Please design the mount that holds a gearmotor inside the dry, sealed box of a pool-cleaning robot. The motor weighs 1.45 kg, is 112 mm long and lies level; cradles 0.3 mm below the gearhead catch it only if it sags, so the mount must bear its whole weight.

Datum: centre of the gearhead's output face. All in mm.

- Gearhead: 52 square behind the face. Pilot 28 across on the face. Four M5 threads on a radius of 22.5, at 45° to the vertical.
- Box: two posts with flat tops 29.5 above the shaft's axis, 19 behind the face and 65 apart. They take 4.2 mm screws from above.
- Seal housing: slides onto the pilot and begins 3.3 in front of the face.
- Box cover: its ribs come down to 38 above the axis.

The housing finds its own place before the mount is tightened, so the mount must allow a little shift. Stall torque is 5 N m about the shaft. We need 3,000 a year, without press tools.

A face and two posts at right angles suggest a bent plate. Laser cutting and one bend need no dedicated tool. I use 3 mm stainless 304, which fits the 3.3 mm in front of the gearhead; in the dry box it needs no coating.

The upright part is 50 mm wide, with a 28.2 mm hole for the pilot and four 5.5 mm holes for the M5 screws. At the top it bends back over the gearhead, with an inner radius equal to the sheet. The leg passes 3.5 mm above the gearhead and widens to 80 mm, so its two ears reach the posts.

The holes in the ears are 4.5 mm for 4.2 mm screws. They let the motor settle on its seal housing before the ears are screwed down.

Stall torque twists the 50 mm leg: 3 × 5,000/(50 × 3²) = 33 MPa, well within the steel's strength. The motor's weight, 14 N about 56 mm behind the face, bends it with 800 N mm: 6 × 800/(50 × 3²) = 11 MPa, which is little.

The model, in FreeCAD:

```python
"""Motor bracket. Screwed to the gearhead's face, and hung from two posts by its leg."""

import math
import FreeCAD as App
import Part
from FreeCAD import Vector

GEARHEAD_X = 139
GEARHEAD_PILOT = 28
GEARHEAD_BOLT_R = 22.5
MOUNT_X, MOUNT_PITCH, MOUNT_HOLE, MOUNT_SHEET = 120, 65, 4.5, 3  # the bend's radius equals the sheet
MOUNT_HALF, MOUNT_WING, MOUNT_LOW, MOUNT_HIGH = 25, 40, -24, 29.5  # about the motor's axis


def polar(radius, degrees):
    return radius * math.cos(math.radians(degrees)), radius * math.sin(math.radians(degrees))


def fillet_at(shape, radius, points):
    """Round the edges whose middles are at the points."""
    edges = [e for e in shape.Edges if any((e.CenterOfMass - p).Length < 0.01 for p in points)]
    return shape.makeFillet(radius, edges)


GEARHEAD_BOLTS = [polar(GEARHEAD_BOLT_R, a) for a in range(45, 360, 90)]
MOUNT_FACE_HOLES = [(0, 0, GEARHEAD_PILOT + 0.2), *((*at, 5.5) for at in GEARHEAD_BOLTS)]

t, bend = MOUNT_SHEET, MOUNT_HIGH - MOUNT_SHEET
hole = GEARHEAD_X - MOUNT_X  # from the face down to the leg's holes
top, bottom = -(hole - 10), -(hole + 10)  # of the leg's wings


def at(y, z):
    return Vector(-MOUNT_HALF, y, z)


def bend_arc(radius):
    """A quarter turn of the bend, from the face to the leg."""
    dy, dz = polar(radius, 45)
    return Part.Arc(at(bend, -t + radius), at(bend + dy, -t + dz), at(bend + radius, -t)).toShape()


# The bent sheet, sketched in y and z, extruded along x
section = Part.Wire([
    Part.makeLine(at(MOUNT_LOW, 0), at(bend, 0)),
    bend_arc(t),
    Part.makeLine(at(MOUNT_HIGH, -t), at(MOUNT_HIGH, bottom)),
    Part.makeLine(at(MOUNT_HIGH, bottom), at(MOUNT_HIGH + t, bottom)),
    Part.makeLine(at(MOUNT_HIGH + t, bottom), at(MOUNT_HIGH + t, -t)),
    bend_arc(2 * t),
    Part.makeLine(at(bend, t), at(MOUNT_LOW, t)),
    Part.makeLine(at(MOUNT_LOW, t), at(MOUNT_LOW, 0)),
])
sheet = Part.Face(section).extrude(Vector(2 * MOUNT_HALF, 0, 0))
wings = Part.makeBox(2 * MOUNT_WING, t, top - bottom, Vector(-MOUNT_WING, MOUNT_HIGH, bottom))
mount = sheet.fuse(wings).removeSplitter()

# Corners of the face and the leg
middle = MOUNT_HIGH + t / 2
mount = fillet_at(mount, 1.5, [Vector(s * MOUNT_HALF, middle, top) for s in (-1, 1)])
mount = fillet_at(
    mount,
    3,
    [Vector(s * MOUNT_HALF, MOUNT_LOW, t / 2) for s in (-1, 1)]
    + [Vector(s * MOUNT_WING, middle, z) for s in (-1, 1) for z in (top, bottom)],
)

holes = [Part.makeCylinder(d / 2, t, Vector(x, y, 0)) for x, y, d in MOUNT_FACE_HOLES]
holes += [
    Part.makeCylinder(MOUNT_HOLE / 2, t, Vector(s * MOUNT_PITCH / 2, MOUNT_HIGH, -hole), Vector(0, 1, 0))
    for s in (-1, 1)
]

result = mount.cut(holes)
Part.show(result)
```
